This endless belt lifts floating weed out of the sea, drains it and drops it into a bin.

Requirements:
- Six rollers with faces 274 mm long carry it. With the intake raised they lie, from the knee roller's axis (aft, up, in mm), at: foot (−495, −198), knee (0, 0), head (350, 17), rear return (81, −27), take-up (40, −120), front return (−4, −48). In work the foot lies lower, and the take-up follows.
- The head roller is 44 mm in diameter, the others 40. The two return rollers run on the carrying face, and a scraper presses on that face at the head.
- Pull about 85 N in each run; speed 0.24 m/s.
- Wet weed must climb at up to 34° to the horizon without sliding back, and its water must drain through.
- It takes in a strip at least 240 mm wide.
- It must be replaceable without dismantling the rollers.
- Sea water, sand and strong sun. Two belts a year.

A 34° climb needs friction of tan 34° = 0.67. Cleats would strike the scraper and the return rollers, so the belt is plain and the grip must come from the surface. I specify belting of a nitrile-PVC blend with a fabric ply and a fine rough top; its grip on wet weed still needs a tilt test. Plain nitrile would crack in strong sun and ozone, which the blend resists.

At 1 mm thick it bends both ways round 40 mm rollers. It is 270 mm wide, which leaves 2 mm at each end of the roller faces.

For drainage there are 52 rows of seven 10 mm holes, 34 mm apart across and about 40 mm along. That leaves 200 mm of belt in each row, so 85 N gives only 0.4 MPa. The outer holes stay 28 mm from the edges.

The belt is cut and perforated flat, threaded open round the rollers, and its fingered ends are hot-vulcanised in place. The 26 mm splice fits between two rows.

CAD program (build123d, mm):

```python
"""Belt, as it lies round the rollers with the intake raised. x across from its middle, y aft, z up; the knee roller's axis is at y = 680, z = 532."""

import math
from build123d import *

front_y = 660
mid_y = 780
belt_width, belt_t, belt_hole, belt_rows, belt_columns, belt_column_pitch = 270, 1, 10, 52, 7, 34
roller_d = 40
lagging = 2
takeup_y = (front_y + mid_y) / 2
takeup_out = 65
shelf_z = 551
knee = (takeup_y - 40, 532)
front_return, rear_return = (takeup_y - 44, 484), (takeup_y + roller_d + belt_t, 505)  # the take-up roller stays 9 clear of both in work
rod_stand = 26
hanger_axle = 48
takeup_z = shelf_z - rod_stand - takeup_out - hanger_axle
head_y = 1030
head_z = 549
pivot_z = 355
arm_droop = 2.5
arm_reach = 475
X = Vector(1, 0, 0)


def sin(degrees):
    return math.sin(math.radians(degrees))


def cos(degrees):
    return math.cos(math.radians(degrees))


def on_arm(u, w=0, x=0, droop=arm_droop):
    return Vector(x, front_y - u * cos(droop) - w * sin(droop), pivot_z - u * sin(droop) + w * cos(droop))


def belt_path(offset, droop=arm_droop):
    """Each roller that the belt wraps: centre, signed radius at that depth of the belt, and the headings on and off."""
    r, foot = roller_d / 2, on_arm(arm_reach, droop=droop)
    wheels = [((foot.Y, foot.Z), r + offset), (knee, r + offset), ((head_y, head_z), r + lagging + offset),
              (rear_return, offset - r - belt_t), ((takeup_y, takeup_z), r + offset), (front_return, offset - r - belt_t)]
    leaves = [math.degrees(math.atan2(b[1] - a[1], b[0] - a[0]) + math.asin((rb - ra) / math.dist(a, b))) for (a, ra), (b, rb) in zip(wheels, wheels[1:] + wheels[:1])]
    return [(c, r, on, on - (on - off) % 360 if r > 0 else on + (off - on) % 360) for (c, r), on, off in zip(wheels, leaves[-1:] + leaves, leaves)]


def on_wheel(centre, r, heading):
    return (centre[0] - r * sin(heading), centre[1] + r * cos(heading))


def belt_stretches(droop=arm_droop):
    """The belt's middle plane, from where it leaves the foot roller: (length, start, heading, signed radius or 0)."""
    path, out = belt_path(belt_t / 2, droop), []
    for (c0, r0, _, heading), (c, r, on, off) in zip(path, path[1:] + path[:1]):
        a, b = on_wheel(c0, r0, heading), on_wheel(c, r, on)
        out += [(math.dist(a, b), a, heading, 0), (math.radians(on - off) * r, b, on, r)]
    return out


belt_length = sum(stretch[0] for stretch in belt_stretches())
belt_row_places = [(k + 0.25) * belt_length / belt_rows for k in range(belt_rows)]
belt_column_places = [(k - (belt_columns - 1) / 2) * belt_column_pitch for k in range(belt_columns)]


def belt_plane(s):
    for length, (y, z), heading, r in belt_stretches():
        if s <= length:
            turned = heading - math.degrees(s / r) if r else heading
            spot = on_wheel(on_wheel((y, z), -r, heading), r, turned) if r else (y + s * cos(heading), z + s * sin(heading))
            return Plane((0, *spot), x_dir=X, z_dir=(0, -sin(turned), cos(turned)))
        s -= length


with BuildPart() as p:
    with BuildSketch(Plane.YZ):
        for offset, mode in ((belt_t, Mode.ADD), (0, Mode.SUBTRACT)):
            path = belt_path(offset)
            with BuildLine():
                for (c, r, on, off), (c1, r1, on1, _) in zip(path, path[1:] + path[:1]):
                    ThreePointArc(*[on_wheel(c, r, heading) for heading in (on, (on + off) / 2, off)])
                    Line(on_wheel(c, r, off), on_wheel(c1, r1, on1))
            make_face(mode=mode)
    extrude(amount=belt_width / 2, both=True)
    with Locations(*[belt_plane(s).location * Pos(x, 0, 0) for s in belt_row_places for x in belt_column_places]):
        Cylinder(belt_hole / 2, 4 * belt_t, mode=Mode.SUBTRACT)

result = p.part
```
